The cylinder that raises a rig's boom is pinned under it between two equal lugs; design one. The cylinder's eye is 70 mm wide on an 80 mm pin, and the lugs stand 72 mm apart. Take the pin's centre as datum. The boom's underside there is a flat steel saddle 90 mm above it, which runs from 115 mm behind to 485 mm ahead, toward the boom's tip. The cylinder's 208 mm barrel starts 128 mm behind the pin. At its relief valve the cylinder pushes with 534 kN, shared by both lugs, toward the tip and 3 to 13° up into the boom. It moves all shift in wet, gritty air, so the pin is greased and turns only in the eye's hardened bush: a flat on its head lies against a 90 x 20 x 15 mm stop, welded to one lug's outer face 41.5 mm ahead of the pin's centre. Forty lugs are needed a year.

Each lug takes 267 kN, almost along the boom. So I give it a long foot ahead of the pin, where the push goes: 420 mm forward and only 100 mm back, which stops short of the barrel. The 520 mm of weld on each side carries the push mostly as shear.

It is 40 mm S355 plate, cut, welded to the saddle and then line-bored with its partner, because welding would pull two finished bores out of line. The eye has a radius of 85 mm round the 80 mm bore. Pressure on the bore is 267,000 / (40 x 80) = 83 MPa, and the section beside it, 90 x 40 mm, sees 74 MPa. The stop keeps the pin from turning in the lugs, so their bores stay plain and the wear falls on the eye's bush.

Two 7 mm holes locate the plate in the welding jig and on the boring mill.

CAD program (FreeCAD, mm):

```python
"""Lift lug.

The origin is the boom's own pivot, and the cylinder's pin is at x = 1350, y = -290; x runs toward the boom's tip, y up into the boom, z through the plate.
"""

import math
import FreeCAD as App
import Part
from FreeCAD import Vector

FORK_T = 40
BIG_PIN = 80
JIG_HOLE = 7  # two in each bored plate hold it in the welding jig and on the boring mill


def polar(r, angle, x=0, y=0):
    return x + r * math.cos(math.radians(angle)), y + r * math.sin(math.radians(angle))


def around(before, centre, r, after):
    """From one corner, anticlockwise round an eye of radius r, to the next."""
    seen = [math.degrees(math.atan2(p[1] - centre[1], p[0] - centre[0])) for p in (before, after)]
    spread = [math.degrees(math.acos(r / math.dist(p, centre))) for p in (before, after)]
    first = seen[0] + spread[0]
    sweep = (seen[1] - spread[1] - first) % 360
    start, middle, end = [Vector(*polar(r, first + sweep * k / 2, *centre), 0) for k in range(3)]
    return [
        Part.LineSegment(Vector(*before, 0), start).toShape(),
        Part.Arc(start, middle, end).toShape(),
        Part.LineSegment(end, Vector(*after, 0)).toShape(),
    ]


def plate(outline, t, holes):
    """A cut plate. outline: a closed run of edges; holes: {diameter: centres}."""
    blank = Part.Face(Part.Wire(outline)).extrude(Vector(0, 0, t))
    drills = [Part.makeCylinder(d / 2, t + 2, Vector(x, y, -1)) for d, centres in holes.items() for x, y in centres]
    return blank.cut(drills)


BOOM_H = 320
LIFT_EYE_AT = (1350, -290)
SADDLE_T = 40

y, root = LIFT_EYE_AT[0], -BOOM_H / 2 - SADDLE_T

outline = around((y - 100, root), LIFT_EYE_AT, 85, (y + 420, root))
outline.append(Part.LineSegment(Vector(y + 420, root, 0), Vector(y - 100, root, 0)).toShape())

result = plate(outline, FORK_T, {BIG_PIN: [LIFT_EYE_AT], JIG_HOLE: [(y + 100, root - 40), (y + 220, root - 40)]})
Part.show(result)
```
